- Job: a cross shaft in the gearbox of a walking toy dog. It joins a left and a right plastic crank, so that they keep their angle to each other.
- Datum: the shaft's middle.
- Cranks: each has a blind hexagon hole, 2.92 mm across flats, from 10.8 to 14.7 mm out. They are pressed on to the holes' floors and must stay on without screws.
- In one position a gear with a hexagon bore of 3.05 mm sits on the shaft, from -10.8 to +4.2 mm.
- In the other position a ratchet piece with a bore of 3.15 mm slides 1.2 mm along it.
- In both positions a coil spring round the shaft pushes the two cranks apart, with about 20 N at most.
- The cranks' own journals run in the housing; the shaft touches no bearing.
- Torque: 0.13 N m at most, at 85 rpm.
- Greased, indoors.
- 400,000 a year.

Every neighbour has a hexagon bore, so I use drawn hexagon bar, 3 mm across flats, and leave its length unmachined. The flats carry the torque and fix the cranks' angle without keys. Free-cutting steel suits the only real work, which is turning the ends.

The shaft is 29.4 mm long and reaches both floors. Each end is pointed to 2.6 mm over 0.65 mm, smaller than the 2.92 mm hole, so the crank finds its place before the press fit of 0.08 mm begins. Behind the point, 1.3 mm from the end, lies a groove 1 mm wide and 2.8 mm in diameter. The squeezed plastic sets into it and helps the press fit to hold the crank endways.

The spring pulls at this hold all the time, with up to 20 N. The hole is only 0.04 mm narrower at each flat, so the plastic's edge in the groove has at most 6 × 1.7 × 0.04 = 0.4 mm². Alone it would bear 20/0.4 = 50 MPa, too much for years. The press fit's friction must carry most of the load: on some 20 mm² of greased flats, at a friction of 0.1, that takes a pressure of 20/(0.1 × 20) = 10 MPa. A fresh fit has roughly 30 MPa, but plastic slackens with time and warmth. Whether the cranks stay on is therefore open, until pressed samples have been kept warm under 20 N for some weeks and have not moved.

The groove is the weakest section: 16 × 130/(π × 2.8³) = 30 MPa in torsion, far below what this steel bears. The two ends are alike, so the shaft can go in either way round and serves both positions.

The part in FreeCAD (millimetres):

```python
"""Hexagon shaft. Each end is pointed, and has a groove into which its crank sets."""

import math
import FreeCAD as App
import Part
from FreeCAD import Vector

HEX = (3, 29.4)
HEX_POINT, HEX_BARB = (2.6, 0.75), (2.8, 1.3, 1)  # the shafts' ends: diameter of the point, and the length in which its cone widens to 3.6; diameter, distance and width of the groove


def cos(a):
    return math.cos(math.radians(a))


def sin(a):
    return math.sin(math.radians(a))


def turned(*section):
    """A solid of revolution about Z from the corners of its section."""
    points = [Vector(x, 0, z) for x, z in section]
    face = Part.Face(Part.makePolygon(points + points[:1]))
    return face.revolve(Vector(0, 0, 0), Vector(0, 0, 1), 360)


(point, chamfer_l), (barb, start, width), end, r = HEX_POINT, HEX_BARB, HEX[1] / 2, HEX[0] * 0.6
half = ((0, end), (point / 2, end), (r, end - chamfer_l), (r, end - start), (barb / 2, end - start), (barb / 2, end - start - width), (r, end - start - width))
radius = HEX[0] / 2 / cos(30)
corners = [Vector(radius * cos(a), radius * sin(a), -end) for a in range(0, 360, 60)]
shaft = Part.Face(Part.makePolygon(corners + corners[:1])).extrude(Vector(0, 0, 2 * end))
shaft = shaft.common(turned(*half, *[(x, -z) for x, z in reversed(half)]))

result = shaft
Part.show(result)
```
